Between the front and rear boards of a TV stand's base, one piece at each end ties the two into a frame and helps carry the side panel above, about 300 N spread along it. The gap is 337 mm, and the floor is 78 mm below the floor board that lies on top; each of the two boards has a cam bolt 22 mm and a dowel 54 mm below that level, and the floor board has a cam bolt halfway along. The outside can be glimpsed from the end of the stand, and 40,000 pieces are needed a year.

Three cams hold this board: one near each end for the front and rear boards, and one in the middle for the floor board. All are bored from the inner face, 12 mm deep in 15 mm melamine-faced MDF, so the outside stays closed and one drilling setup does all three. A dowel hole below each end cam keeps the joint from twisting.

I make the board 337 x 75 mm, so it stays 3 mm off the floor and its bare lower edge doesn't stand in a thin spill, though a wet mop can still reach it. If the 300 N is carried as a beam between the ends, counting only the 43 mm of board below the middle cam, the stress is under 3 MPa. All other edges disappear in joints, so none is banded. The same piece turned round fits the other end.

The part in FreeCAD (millimetres):

```python
"""End plinth. The origin is the middle of the board, z is up, and the floor board's underside is at z = 37.5."""

import FreeCAD as App
import Part
from FreeCAD import Vector

HANDS = (-1, 1)  # front and rear
BOARD = 15  # every board is MDF that is bought with melamine faces
TOP_D, DEPTH = 400, 390
PLINTH_H, PLINTH_SETBACK = 75, 3
SKIRTING = 20  # the rear plinth is set in to clear a skirting board
CAM_D, CAM_DEPTH, CAM_EDGE = 15, 12, 24  # the standard bore for a 15 mm cam and a 24 mm bolt
BOLT_BORE = 8
DOWEL_D, DOWEL_L, DOWEL_IN_FACE, DOWEL_AIR = 6, 30, 9, 1
CORNER_CAM_DROP = 22
GRID = 32  # from a cam to its dowel
REAR = TOP_D / 2
FRONT = REAR - DEPTH
PLINTH_Y = {-1: FRONT + PLINTH_SETBACK + BOARD / 2, 1: REAR - SKIRTING - BOARD / 2}

LENGTH = PLINTH_Y[1] - PLINTH_Y[-1] - BOARD
CORNER_Z = PLINTH_H / 2 - CORNER_CAM_DROP
BOLT_DEPTH = CAM_EDGE - CAM_D / 4
DOWEL_DEPTH = DOWEL_L - DOWEL_IN_FACE + DOWEL_AIR

end = Part.makeBox(BOARD, LENGTH, PLINTH_H, Vector(-BOARD / 2, -LENGTH / 2, -PLINTH_H / 2))

# The cams' bores in the board's face: one at the top, one at each end
cams = [(0, PLINTH_H / 2 - CAM_EDGE)] + [(e * (LENGTH / 2 - CAM_EDGE), CORNER_Z) for e in HANDS]
bores = [Part.makeCylinder(CAM_D / 2, CAM_DEPTH, Vector(BOARD / 2, y, z), Vector(-1, 0, 0)) for y, z in cams]

# The top cam's bolt
bores.append(Part.makeCylinder(BOLT_BORE / 2, BOLT_DEPTH, Vector(0, 0, PLINTH_H / 2), Vector(0, 0, -1)))

# A bolt and a dowel in each end
for e in HANDS:
    inward = Vector(0, -e, 0)
    bores.append(Part.makeCylinder(BOLT_BORE / 2, BOLT_DEPTH, Vector(0, e * LENGTH / 2, CORNER_Z), inward))
    bores.append(Part.makeCylinder(DOWEL_D / 2, DOWEL_DEPTH, Vector(0, e * LENGTH / 2, CORNER_Z - GRID), inward))

for bore in bores:
    end = end.cut(bore)

result = end
Part.show(result)
```
